This part closes the back and both ends of the electrics box on a tracked slope mower, and ties the rear track supports to the frame. Datum: x rearward from mid-length, y from the centre line, z from the ground.

- Side rails, 30 × 60 mm tube, end at x 542; outer faces y ±550, z 277 to 337.
- The box's front wall stands at x 340, its floor at z 277.
- A 12 mm lid seal lands at z 456, centred on x 548 and y ±551.
- Track supports bolt on outside: M10 at x 358 and 512, z 197 and 318. Each may push up with 2.4 kN, 225 mm outboard.
- Fan and outlet filter, 80 mm, sit inside the back at y ±335, z 395; M4 screws on a 71.5 mm square.
- Radio receiver: M4 rivet nuts at y -460 ±33, z 378.
- Cable holes in both ends: 12 mm at x 372, z 415; 26 mm at x 441, z 422.
- The cutter deck, 1064 mm wide, passes underneath to x 570 and rises to z 252.
- Outdoors; 200 a year.

The box needs a back and two ends, and the track supports need a stiff face beside each rail. One U-shaped sheet does both: 3.42 mm S355, laser cut and bent twice, with no corner seams to leak.

The ends lie against the rails' outer faces and are welded there. They reach down to z 170, because the lower bolts at z 197 sit below the rail. The spread spares the upper bolts little. 2.4 kN × 225 mm is 540 N m; over the 121 mm between the rows it would pull 4.5 kN on the lower pair, and so bend the free sheet, 204 mm wide, at the rail's lower edge 80 mm above them with 900 MPa, far past the 355 MPa of S355. The sheet flexes instead, and the upper pair, through the rail, must be able to take the whole moment: over the 15 mm from these bolts up to the rail's rounded corner, that is 18 kN a bolt. Fit M10 bolts of class 8.8, whose proof load is 33 kN, and tighten them fully.

The back stops at z 277, which leaves 25 mm over the raised deck. The ends' lower parts stop 16 mm short of the back, clear of the bend. All upper edges of the box finish at z 456, so the seal meets one level rim.

Five slots of 66 × 7 mm in front of the fan, and five at the filter, pass air and leave the screw corners whole. Open edges are broken by 0.3 mm for hands and paint.

CAD program (CadQuery, mm):

```python
"""Rear frame. Its cheeks are the ends of the electrics box, and the lid's seal rests on its rim."""

import cadquery as cq

SIDES = (-1, 1)  # left, right
T_FRAME = 3.42
BEND_R = {T_FRAME: 4}
EDGE_BREAK = 0.3  # brushed onto the open edges of the long sheet pieces
CLEAR = {3: 3.4, 4: 4.5, 5: 5.5, 6: 6.6, 8: 9, 10: 11, 12: 13.5}
RIVET_NUT = {4: (6, 10, 5), 5: (7, 12, 6)}  # hole, length, thread
RAIL = (30, 60, 2.5, 4)  # wide, high, wall, corner
RAIL_Y = 535
RAIL_Z = 307
RAIL_OUT = RAIL_Y + RAIL[0] / 2
RAIL_LOW = RAIL_Z - RAIL[1] / 2
FRAME_X = 550
CHEEK_X = 330
CHEEK_LOW = 170
CHEEK_Y = RAIL_OUT + T_FRAME
FRAME_BOLTS = [(x, z) for x in (358, 512) for z in (197, 318)]
BOX_X = 340
BOX_TOP = 456
VENT_Y = 335
VENT_Z = 395
VENT_SCREWS = 71.5
LEAD_WAY, MOTOR_WAY = (372, 415), (441, 422)  # cable holes
GROMMET = {"Lead": (12, 5), "Motor": (26, 19), "Rail": (10, 3), "Clutch": (12, 5), "Drain": (22, 16)}  # hole, bore
BRACKET_TOP = 340
RECEIVER_AT = (-460, 378)
RECEIVER_SCREWS = 66

RECEIVER_SPOTS = [(RECEIVER_AT[0] + k * RECEIVER_SCREWS / 2, RECEIVER_AT[1]) for k in (-1, 1)]
VENT_SPOTS = [
    (s * VENT_Y + u * VENT_SCREWS / 2, VENT_Z + v * VENT_SCREWS / 2)
    for s in SIDES
    for u in (-1, 1)
    for v in (-1, 1)
]
VENT_SLOTS = [(s * VENT_Y, VENT_Z + 11 * k) for s in SIDES for k in range(-2, 3)]

cheek = cq.Workplane("XZ", origin=(0, -CHEEK_Y, 0))
wall = cq.Workplane("YZ", origin=(FRAME_X, 0, 0))


def is_cut_edge(edge):
    """The square edges along both faces of a sheet, not those across it or along the bends."""
    across = abs(edge.Length() - T_FRAME) < 0.01
    bend = (
        edge.geomType() == "LINE"
        and edge.BoundingBox().zlen > 1
        and edge.Center().x > FRAME_X - 10
    )
    return not across and not bend


# An end wall and two cheeks in one piece; the deck passes under the wall.
inside = (
    cq.Workplane("XY")
    .box(FRAME_X - T_FRAME, 2 * RAIL_OUT, 2 * BOX_TOP, centered=(False, True, False))
    .edges("|Z and >X")
    .fillet(BEND_R[T_FRAME])
)
piece = (
    cq.Workplane("XZ")
    .polyline(
        [
            (FRAME_X, RAIL_LOW),
            (FRAME_X - 16, RAIL_LOW),
            (FRAME_X - 16, CHEEK_LOW),
            (CHEEK_X, CHEEK_LOW),
            (CHEEK_X, BRACKET_TOP),
            (BOX_X, BRACKET_TOP),
            (BOX_X, BOX_TOP),
            (FRAME_X, BOX_TOP),
        ]
    )
    .close()
    .extrude(CHEEK_Y, both=True)
    .edges("|Y and <Z")
    .fillet(8)
    .edges(cq.selectors.NearestToPointSelector((FRAME_X - 16, 0, RAIL_LOW)))
    .fillet(4)
    .edges("|Z and >X")
    .fillet(BEND_R[T_FRAME] + T_FRAME)
    .cut(inside)
)

piece = piece.cut(wall.pushPoints(VENT_SLOTS).slot2D(66, 7).extrude(20, both=True))
piece = piece.edges().filter(is_cut_edge).chamfer(EDGE_BREAK)

piece = (
    piece.copyWorkplane(cheek)
    .pushPoints(FRAME_BOLTS)
    .hole(CLEAR[10])
    .copyWorkplane(cheek)
    .pushPoints([LEAD_WAY])
    .hole(GROMMET["Lead"][0])
    .copyWorkplane(cheek)
    .pushPoints([MOTOR_WAY])
    .hole(GROMMET["Motor"][0])
    .copyWorkplane(wall)
    .pushPoints(RECEIVER_SPOTS)
    .hole(RIVET_NUT[4][0])
    .copyWorkplane(wall)
    .pushPoints(VENT_SPOTS)
    .hole(CLEAR[4])
)

result = piece
```
